The power electronics of a spraying drone sit on a flat deck plate behind the battery. They need a lid that keeps out chemical mist and the daily hose, and that a mechanic can take off to reach the plugs.

Datum: the deck's upper face, at the machine's centre; x sideways, y rearward, both sides alike, in mm. The lid's edge follows the deck: corners at (151, 204), (161, 236) and (129, 300). A foam gasket, 6.5 wide and 2 thick, runs round inside that line and seals best at 1.4. M4 screws come up through the deck at (142, 234) and (114, 284), and their tips stand 9 above it. The tallest thing inside is a loop of wire, 37.5 high. The battery is lifted out past y 199.

It stands in full sun all season. 500 a year.

Sun and rain decide the material: ASA keeps its colour and toughness outdoors without paint. At 500 a year a simple mould still pays, so the shape must come out of one that only opens and shuts.

The lid is a shell with a 2.4 mm wall, 42 mm high, which leaves about 2 mm over the wire loop. Its sides lean in by 3° for release, and 8 mm rounds along the top shed water and stiffen it. The front wall stays behind the battery's path.

Four bosses, 9 mm across at the foot, run from the deck up into the roof. Each takes a brass insert, because the lid comes off often and a thread in plastic would wear. The hole goes on past the insert, so the screws don't bottom.

The bosses stand on the deck itself, while the rim stops 1.4 mm above it. However hard the screws are tightened, the gasket is squeezed to 1.4 mm and no further.

The model, in FreeCAD:

```python
"""Rear cover. z counts from the ground, so the deck's upper face lies at z = 486.04."""

import FreeCAD as App
import Part
from FreeCAD import Vector
from math import radians, tan

ARM_Z = 458
FRAME_H, PLATE_T = 50, 3.04
FRAME_TOP = ARM_Z + FRAME_H / 2
DECK = FRAME_TOP + PLATE_T
TAIL = 300
COVER_WALL = 2.4
CANOPY_ROUND = 8
REAR_PLAN, REAR_TOP = [(151, 204), (161, 236), (129, TAIL)], 528
REAR_BOSSES = [(s * x, y) for s in (1, -1) for x, y in ((142, 234), (114, 284))]
FOAM_GAP = 1.4
INSERT_D, INSERT_L = 5, 8


def both_sides(half):
    """The corners of a right half, and their mirror images."""
    return [*half, *[(-x, y) for x, y in half[::-1]]]


def inset_plan(corners, inset, z):
    """The corners at height z, with every side moved inward by the inset."""
    points = [Vector(x, y, z) for x, y in corners]
    normals = []
    for a, b in zip(points, points[1:] + points[:1]):
        side = b - a
        normals.append(Vector(side.y, -side.x, 0).normalize())
    moved = []
    for i, point in enumerate(points):
        before, after = normals[i - 1], normals[i]
        moved.append(point - (before + after) * (inset / (1 + before.dot(after))))
    return moved


def drafted_prism(corners, inset, z0, z1, draft):
    """A prism from z0 to z1, narrowing by the draft."""
    low = inset_plan(corners, inset, z0)
    high = inset_plan(corners, inset + (z1 - z0) * tan(radians(draft)), z1)
    loops = [low, high]
    loops += [[low[i - 1], low[i], high[i], high[i - 1]] for i in range(len(low))]
    faces = [Part.Face(Part.makePolygon(loop + loop[:1])) for loop in loops]
    return Part.makeSolid(Part.makeShell(faces))


def rear_cover_body(inset=0):
    core = drafted_prism(both_sides(REAR_PLAN), CANOPY_ROUND, DECK - 2, REAR_TOP - CANOPY_ROUND, 3)
    return core.makeOffsetShape(CANOPY_ROUND - inset, 1e-4)


def cover_bosses(points, top):
    """Bosses for brass inserts, from the deck up into the roof."""
    height = top - DECK
    return [Part.makeCone(4.5, 4.5 + height * tan(radians(0.6)), height, Vector(x, y, DECK)) for x, y in points]


def boss_holes(points, roof):
    holes = []
    for x, y in points:
        taper_z = DECK + INSERT_L
        core_z = taper_z + 2
        holes += [
            Part.makeCylinder(INSERT_D / 2, INSERT_L, Vector(x, y, DECK)),
            Part.makeCone(INSERT_D / 2, 2.2, 2, Vector(x, y, taper_z)),
            Part.makeCone(2.2, 1.95, roof - 1 - core_z, Vector(x, y, core_z)),
        ]
    return holes


cover = rear_cover_body().cut(rear_cover_body(COVER_WALL))
cover = cover.common(Part.makeBox(400, 200, 100, Vector(-200, 150, DECK + FOAM_GAP)))
cover = cover.fuse(cover_bosses(REAR_BOSSES, REAR_TOP - 1))
cover = cover.cut(boss_holes(REAR_BOSSES, REAR_TOP - COVER_WALL))

result = cover
Part.show(result)
```
